This cover closes the gear room of a micro servo, 28 x 13.2 mm in plan, from a seam at z = 19.6 (z from the servo's underside, x from its middle), where lips 1.25 mm inside the outline rise up to 0.9 mm. It guides a 5.9 mm output shaft at x = 7, whose shoulder ends at z = 28.45 and whose spline starts at 29.8, and the tops of 1.2 mm pins at x = -0.25 and -6.85, which end at z = 29.15 and 25.7 above gears that end at 27.7 and 23.8. Wheels 10.8, 10.6 and 10.95 mm across turn at x = -6.85, -0.25 and 7, up to z = 21.4, 23.7 and 27.6. A lug on the shaft, 1.8 mm wide, 5.45 mm in reach and as high as the shoulder, must be stopped 90° each side of +x against 0.23 N m, and four 1.4 mm screws arrive from below at x = ±12.3, y = ±4.85, up to z = 22.8. Yearly need: 200,000.

The roof follows the gears: 29.6 mm high over the output and the middle pin, 26.8 mm beyond, with margins that slope down at the far end. It is one ABS moulding, parted at its rim.

Walls are 1.2 mm, but the output wheel needs more width, so the sides are scooped 0.15 mm clear of the wheels. That leaves 0.9 mm beside the largest.

The shaft runs in a 5.98 mm bore. A ring 0.2 mm high lengthens it to 1.2 mm, lead-in included. Blind seats hold the pins. A cap over the middle one leaves 0.9 mm of plastic above the hole, where the plain deck would leave 0.3. The far seat is slotted by 0.1 mm, so a small error in pin spacing doesn't jam the cover.

Two ribs under the ceiling meet the lug's flanks at 90°. The screws form their thread in 1.1 mm pilots.

CAD program (CadQuery, mm):

```python
"""Gear cover."""

import math
import cadquery as cq

LENGTH, WIDTH, CORNER_R = 28, 13.2, 1
WALL = 1.2
ROOF = 1
DRAFT = 0.5
UPPER_SEAM = 19.6
ROOM_CORNER_R = 0.38
INSIDE_R = 0.25
LEAD_IN = 0.2
SCREW_X, SCREW_Y = 12.3, 4.85
PILOT_D = 1.1
PILOT_DEPTH = 4
BOSS_R = 1.7
SCREWS = [(sx * SCREW_X, sy * SCREW_Y) for sx in (-1, 1) for sy in (-1, 1)]
HIGH_DECK, LOW_DECK, EDGE_CHAMFER, BLEND_R = 29.6, 26.8, 0.8, 0.3
SLOPE_X, SLOPE_END_Z = -4.6, 24.8
PLATFORM_X, PLATFORM_W, PLATFORM_RUN_X, PLATFORM_RUN_Y = -11.9, 11.6, 1.1, 0.4
PANEL_RIM, PANEL_DEPTH = 0.5, 0.2
DIMPLE_X, DIMPLE_D, DIMPLE_DEPTH, PIP_D, PIP_H = -8.3, 2.5, 0.35, 1, 0.15
BUMP_X, BUMP_Y, BUMP_D, BUMP_TOP = -11.4, 5.4, 1.8, 25.8
TOWER_R, CAP_D, CAP_H, RING_D, RING_H = 4, 2.4, 0.6, 8.4, 0.2
LOW_CEILING, HIGH_CEILING = LOW_DECK - PANEL_DEPTH - ROOF, HIGH_DECK - ROOF
WHEEL_GAP = 0.15  # the side walls are scooped this far clear of the wheels


class Gear:
    def __init__(self, module, teeth, shift, addendum, dedendum, thinning):
        self.module, self.teeth, self.shift = module, teeth, shift
        self.addendum, self.dedendum, self.thinning = addendum, dedendum, thinning


MOTOR_PINION, WHEEL_1 = Gear(0.3, 7, 0.4, 0.95, 1.25, 0), Gear(0.3, 33, -0.4, 1, 1.2, 0.15)  # the finest hob is module 0.3
PINION_1, WHEEL_2 = Gear(0.4, 7, 0.5, 0.85, 1.2, 0), Gear(0.4, 26, -0.5, 1, 1, 0.1)
PINION_2, WHEEL_3 = Gear(0.4, 8, 0.25, 0.9, 1.15, 0.04), Gear(0.4, 25, -0.25, 0.95, 1.1, 0.04)
PINION_3, OUTPUT_WHEEL = Gear(0.5, 8, 0.3, 1, 1.1, 0.02), Gear(0.5, 21, -0.3, 0.75, 1.1, 0.04)
MESHES = [(MOTOR_PINION, WHEEL_1), (PINION_1, WHEEL_2), (PINION_2, WHEEL_3), (PINION_3, OUTPUT_WHEEL)]
CENTRES = [pinion.module * (pinion.teeth + wheel.teeth) / 2 for pinion, wheel in MESHES]
OUTPUT_X = 7
MIDDLE_X = OUTPUT_X - CENTRES[3]
FAR_X = MIDDLE_X - CENTRES[1]
END_PLAY = 0.15
GEAR_2_Z = 20.4
GEAR_3_Z = 21.6
OUTPUT_Z = 23.9
WHEEL_2_H = 1
WHEEL_3_H = 2.1
OUTPUT_WHEEL_H = 3.7
GEAR_2_H = 3.4
GEAR_3_H = 6.1
COVER_SEAT_D = 3.2
PIN_D = 1.2
PIN_PLAY = 0.02
SEAT_SLOT = 0.1  # the cover's far seat is slotted on the side that carries no load
MIDDLE_PIN_Z, MIDDLE_PIN_L, FAR_PIN_Z, FAR_PIN_L = 17.35, 11.8, 19.7, 6
JOURNAL_D, JOURNAL_PLAY, SHOULDER_D = 5.9, 0.08, 7
LUG_W = 1.8
STOP_W = 1.6
STOP_GAP = END_PLAY + 0.05


def lean(height, angle=DRAFT):
    return height * math.tan(math.radians(angle))


def disc(d, x, y, start, end, angle=DRAFT):
    """A round boss or pocket that has diameter d at height start and narrows toward height end."""
    height = abs(end - start)
    way = math.copysign(1, end - start)
    return cq.Workplane(obj=cq.Solid.makeCone(
        d / 2, d / 2 - lean(height, angle), height, cq.Vector(x, y, start), cq.Vector(0, 0, way)))


def bar(x0, x1, y0, y1, start, end, angle=DRAFT):
    """A rectangular boss or pocket that has its full size at height start and narrows toward height end."""
    return (
        cq.Workplane("XY", origin=((x0 + x1) / 2, (y0 + y1) / 2, start))
        .rect(abs(x1 - x0), abs(y1 - y0))
        .extrude(end - start, taper=angle)
    )


def room(inset, boss_r, corner_r):
    """The plan of the inside, between the four screw bosses."""
    x, y = LENGTH / 2 - inset, WIDTH / 2 - inset
    bx, by = SCREW_X - boss_r, SCREW_Y - boss_r
    points = [(x, -by), (x, by), (bx, by), (bx, y), (-bx, y), (-bx, by),
              (-x, by), (-x, -by), (-bx, -by), (-bx, -y), (bx, -y), (bx, -by), (x, -by)]
    boss_corners = cq.selectors.BoxSelector((-bx - 0.01, -by - 0.01, -1), (bx + 0.01, by + 0.01, 1))
    inner = cq.selectors.BoxSelector((0.01 - x, 0.01 - y, -1), (x - 0.01, y - 0.01, 1))
    return (
        cq.Sketch()
        .polygon(points)
        .vertices(boss_corners).fillet(boss_r).reset()
        .vertices(cq.selectors.InverseSelector(inner)).fillet(corner_r).reset()
    )


def funnel(x, y, z, d, size=LEAD_IN):
    """The lead-in at the mouth of a hole that runs up from z."""
    return disc(d + 2 * size, x, y, z, z + size + 0.1, 45)


def tip_radius(gear):
    return gear.module * (gear.teeth / 2 + gear.shift + gear.addendum)


drop = LOW_DECK - SLOPE_END_Z
slope = drop / (SLOPE_X + LENGTH / 2)
outline = cq.Sketch().rect(LENGTH, WIDTH).vertices().fillet(CORNER_R).reset()
cover = (
    cq.Workplane("XY", origin=(0, 0, UPPER_SEAM))
    .placeSketch(outline)
    .extrude(HIGH_DECK - UPPER_SEAM, taper=DRAFT)
)

# High deck and gear tower
step = (
    cq.Workplane("XZ")
    .polyline([(0, LOW_DECK), (lean(HIGH_DECK + 1 - LOW_DECK), HIGH_DECK + 1), (-LENGTH, HIGH_DECK + 1), (-LENGTH, LOW_DECK)])
    .close()
    .extrude(WIDTH, both=True)
)
cover = cover.cut(step).union(disc(2 * TOWER_R, MIDDLE_X, 0, LOW_DECK, HIGH_DECK))
cover = cover.faces(">Z").edges().chamfer(EDGE_CHAMFER)

# The margins of the low deck slope away round a platform
margins = (
    cq.Workplane("XZ")
    .polyline([(SLOPE_X, LOW_DECK), (-LENGTH / 2, LOW_DECK), (-LENGTH / 2, SLOPE_END_Z)])
    .close()
    .extrude(WIDTH, both=True)
)
cover = cover.cut(margins)

# Blends along the low deck, up the step and round the foot of the tower
near_deck = [edge for edge in cover.edges().vals()
             if SLOPE_END_Z - BLEND_R < edge.Center().z < HIGH_DECK - EDGE_CHAMFER - BLEND_R and edge.Center().x < EDGE_CHAMFER]
rim = [edge for edge in near_deck if abs(edge.Center().y) > WIDTH / 2 - EDGE_CHAMFER or edge.Center().x < -SCREW_X]
feet = [edge for edge in near_deck
        if edge not in rim and abs(edge.Center().z - LOW_DECK) < 0.01 and edge.Center().x > SLOPE_X + 0.1]
cover = cover.newObject(rim + feet).fillet(BLEND_R)

platform_end = SLOPE_X + 0.2
platform_l = platform_end - PLATFORM_X
platform = (
    cq.Workplane("XY", origin=(platform_end - (platform_l + PLATFORM_RUN_X) / 2, 0, SLOPE_END_Z))
    .rect(platform_l + PLATFORM_RUN_X, PLATFORM_W + 2 * PLATFORM_RUN_Y)
    .workplane(offset=drop)
    .center(PLATFORM_RUN_X / 2, 0)
    .rect(platform_l, PLATFORM_W)
    .loft(ruled=True)
)
cover = cover.union(platform)
for y in (-BUMP_Y, BUMP_Y):
    cover = cover.union(disc(BUMP_D, BUMP_X, y, SLOPE_END_Z, BUMP_TOP, 3))

# Label panel with its dimple
edge = PLATFORM_W / 2 - PANEL_RIM
cover = cover.cut(bar(PLATFORM_X + PANEL_RIM, SLOPE_X, -edge, edge, LOW_DECK, LOW_DECK - PANEL_DEPTH, 10))
dimple_floor = LOW_DECK - PANEL_DEPTH - DIMPLE_DEPTH
cover = cover.cut(disc(DIMPLE_D, DIMPLE_X, 0, LOW_DECK - PANEL_DEPTH, dimple_floor, 45))
cover = cover.union(disc(PIP_D, DIMPLE_X, 0, dimple_floor, dimple_floor + PIP_H, 30))

# Ring round the shaft, cap over the middle pin
cover = cover.union(disc(RING_D, OUTPUT_X, 0, HIGH_DECK, HIGH_DECK + RING_H, 15))
cover = cover.union(disc(CAP_D, MIDDLE_X, 0, HIGH_DECK, HIGH_DECK + CAP_H, 3))
cover = cover.faces(">Z").edges().fillet(CAP_H / 2)

# Gear room, which follows the roof at a wall's distance
room_h = HIGH_CEILING - UPPER_SEAM
room_lean = lean(room_h)
gear_room = (
    cq.Workplane("XY", origin=(0, 0, UPPER_SEAM))
    .placeSketch(
        room(WALL, BOSS_R, ROOM_CORNER_R),
        room(WALL + room_lean, BOSS_R + room_lean, ROOM_CORNER_R - room_lean).moved(cq.Location((0, 0, room_h))),
    )
    .loft(ruled=True)
    .faces(">Z").edges().fillet(INSIDE_R)
)
for wheel, x, top in ((WHEEL_2, FAR_X, GEAR_2_Z + WHEEL_2_H), (WHEEL_3, MIDDLE_X, GEAR_3_Z + WHEEL_3_H), (OUTPUT_WHEEL, OUTPUT_X, OUTPUT_Z + OUTPUT_WHEEL_H)):
    end = HIGH_CEILING if wheel is OUTPUT_WHEEL else top + 2 * END_PLAY
    gear_room = gear_room.union(disc(2 * (tip_radius(wheel) + WHEEL_GAP + lean(top - UPPER_SEAM)), x, 0, UPPER_SEAM, end))
roof = (
    cq.Workplane("XZ")
    .polyline([(-LENGTH / 2, LOW_CEILING - slope * (SLOPE_X + LENGTH / 2)), (SLOPE_X, LOW_CEILING), (ROOF, LOW_CEILING),
               (ROOF + lean(HIGH_DECK - LOW_CEILING), HIGH_DECK), (-LENGTH / 2, HIGH_DECK)])
    .close()
    .extrude(WIDTH, both=True)
)
half = PLATFORM_W / 2 - WALL
gear_room = (
    gear_room.cut(roof)
    .union(bar(BOSS_R + 0.3 - SCREW_X, SLOPE_X + WALL, -half, half, SLOPE_END_Z - WALL, LOW_CEILING, 1))
    .union(disc(2 * (TOWER_R - ROOF), MIDDLE_X, 0, LOW_CEILING, HIGH_CEILING, 2))
)
cover = cover.cut(gear_room)

# Seats of the two gear pins
for x, ceiling, gear_top, pin_top in ((MIDDLE_X, HIGH_CEILING, GEAR_3_Z + GEAR_3_H, MIDDLE_PIN_Z + MIDDLE_PIN_L),
                                      (FAR_X, LOW_CEILING, GEAR_2_Z + GEAR_2_H, FAR_PIN_Z + FAR_PIN_L)):
    face = gear_top + END_PLAY
    pin_hole = cq.Workplane("XY", origin=(x, 0, face)).circle((PIN_D + PIN_PLAY) / 2).extrude(pin_top + END_PLAY - face)
    cover = (
        cover.union(disc(COVER_SEAT_D, x, 0, ceiling, face, 1))
        .cut(pin_hole)
        .cut(funnel(x, 0, face, PIN_D + PIN_PLAY))
    )
seat_slot = (
    cq.Workplane("XY", origin=(FAR_X + SEAT_SLOT / 2, 0, GEAR_2_Z + GEAR_2_H + END_PLAY))
    .slot2D(SEAT_SLOT + PIN_D + PIN_PLAY, PIN_D + PIN_PLAY)
    .extrude(FAR_PIN_Z + FAR_PIN_L - GEAR_2_Z - GEAR_2_H)
)
cover = cover.cut(seat_slot)

# Stop ribs for the lug of the output gear
stop_x, stop_under = OUTPUT_X - LUG_W / 2, OUTPUT_Z + OUTPUT_WHEEL_H + STOP_GAP
for s in (-1, 1):
    cover = cover.union(bar(stop_x - STOP_W, stop_x, s * SHOULDER_D / 2, s * (WIDTH - WALL) / 2, HIGH_CEILING, stop_under))

# Bearing of the output shaft
bearing = cq.Workplane("XY", origin=(OUTPUT_X, 0, HIGH_CEILING)).circle((JOURNAL_D + JOURNAL_PLAY) / 2).extrude(ROOF + RING_H)
cover = cover.cut(bearing).cut(funnel(OUTPUT_X, 0, HIGH_CEILING, JOURNAL_D + JOURNAL_PLAY))

# Screw pilots; under the high deck they run on to core the bosses out
for x, y in SCREWS:
    depth = HIGH_CEILING - EDGE_CHAMFER / 2 - UPPER_SEAM if x > 0 else PILOT_DEPTH
    cover = cover.cut(disc(PILOT_D + lean(PILOT_DEPTH), x, y, UPPER_SEAM, UPPER_SEAM + depth))
    cover = cover.cut(funnel(x, y, UPPER_SEAM, PILOT_D))

result = cover
```
